One shaft tilts two sensor pods, 5 kg together with their payload, on either side of a robot's head. From its middle, two bearings 20 × 32 × 7 have their inner faces at ±86 mm; outside each sits a pod hub, 25 mm long with a 20 mm bore and a 4 mm key, held by an M20 × 1 locknut 6 mm thick. A worm wheel with a keyed hub 29 mm long and a 20 mm bore fits against the right bearing's inner side. A 5 mm stop pin stands out of the shaft's side at -82.5 mm, and up to 6 N·m runs from the wheel to it when the pods hit their stop. With the pods level, the pin points down and all three keys face the front. Three leads of up to 3 mm for each pod must get from the middle of the head into the pods while they tilt; a rubber edging 1 mm thick guards them where they enter the shaft. It works indoors; 120 are needed a year.

The leads decide that the shaft is hollow. A 13 mm bore runs through to both pods, and a window 11 × 40 mm in the middle lets the leads in.

Everything else is stacked and clamped. The middle is 23.5 mm thick from -86 to 57 mm; its left shoulder stops one bearing, its right one the wheel, which in turn backs the other bearing. Two locknuts draw hubs and bearings tight against these shoulders. The ends stand at ±126 mm, 2 mm past the nuts.

The window is the weak section. As a slit tube with a 5.25 mm wall, it sees about 14 MPa under 6 N·m, which is little for C45. Turning makes bearing seats, shoulders and threads true to each other. Three keyseats 2 mm deep are milled afterwards, and the pin's hole is made for a press fit.

The model, in CadQuery:

```python
"""Tilt shaft, along Z from its middle: +Z is right, +X front and +Y down. Names that end in _X hold places along it."""

import cadquery as cq

TIGHT = 0.02  # taken off a hole that a bearing or dowel is pressed into
SHAFT_D = 20
KEY_W = 4
KEY_L = 14
KEY_DEPTH = 2
THREAD_RELIEF = (18.4, 2)
STOP_PIN_D = 5
STOP_FINGER_X = -82.5
SIDE_X = 86
TILT_END = 126
POD_PLATE_X = 118
TILT_SHAFT = [(6.5, -TILT_END), (10, -TILT_END), (10, -SIDE_X), (11.75, -SIDE_X), (11.75, SIDE_X - 29), (10, SIDE_X - 29), (10, TILT_END), (6.5, TILT_END)]
TILT_KEYS_X = (-105, 105, 72)


def rounded(w, h, r):
    return cq.Sketch().rect(w, h).vertices().fillet(r)


def relief(d, z0, z1, outside=40):
    return cq.Workplane("XY", origin=(0, 0, z0)).circle(outside / 2).circle(d / 2).extrude(z1 - z0)


def keyseat(z):
    return (
        cq.Workplane("YZ", origin=(SHAFT_D / 2 - KEY_DEPTH, 0, z))
        .placeSketch(rounded(KEY_W, KEY_L, KEY_W / 2 - 0.001))
        .extrude(KEY_DEPTH)
    )


def cable_window():
    """The pods' cables enter the tilt shaft here."""
    return cq.Workplane("YZ").placeSketch(rounded(11, 40, 5.499)).extrude(-SHAFT_D)


def make_tilt_shaft():
    shaft = (
        cq.Workplane("XZ")
        .polyline(TILT_SHAFT)
        .close()
        .revolve(360, (0, 0), (0, 1))
        .faces("<Z or >Z")
        .edges(cq.selectors.RadiusNthSelector(0))
        .chamfer(0.5)
        .faces("<Z or >Z")
        .edges(cq.selectors.RadiusNthSelector(1))
        .chamfer(0.7)
    )
    for z in (-POD_PLATE_X, POD_PLATE_X - THREAD_RELIEF[1]):
        shaft = shaft.cut(relief(THREAD_RELIEF[0], z, z + THREAD_RELIEF[1]))
    for z in TILT_KEYS_X:
        shaft = shaft.cut(keyseat(z))
    shaft = shaft.cut(cable_window())
    stop_pin_hole = (
        cq.Workplane("XZ", origin=(0, 0, STOP_FINGER_X))
        .circle((STOP_PIN_D - TIGHT) / 2)
        .extrude(-SHAFT_D)
    )
    return shaft.cut(stop_pin_hole)


result = make_tilt_shaft()
```
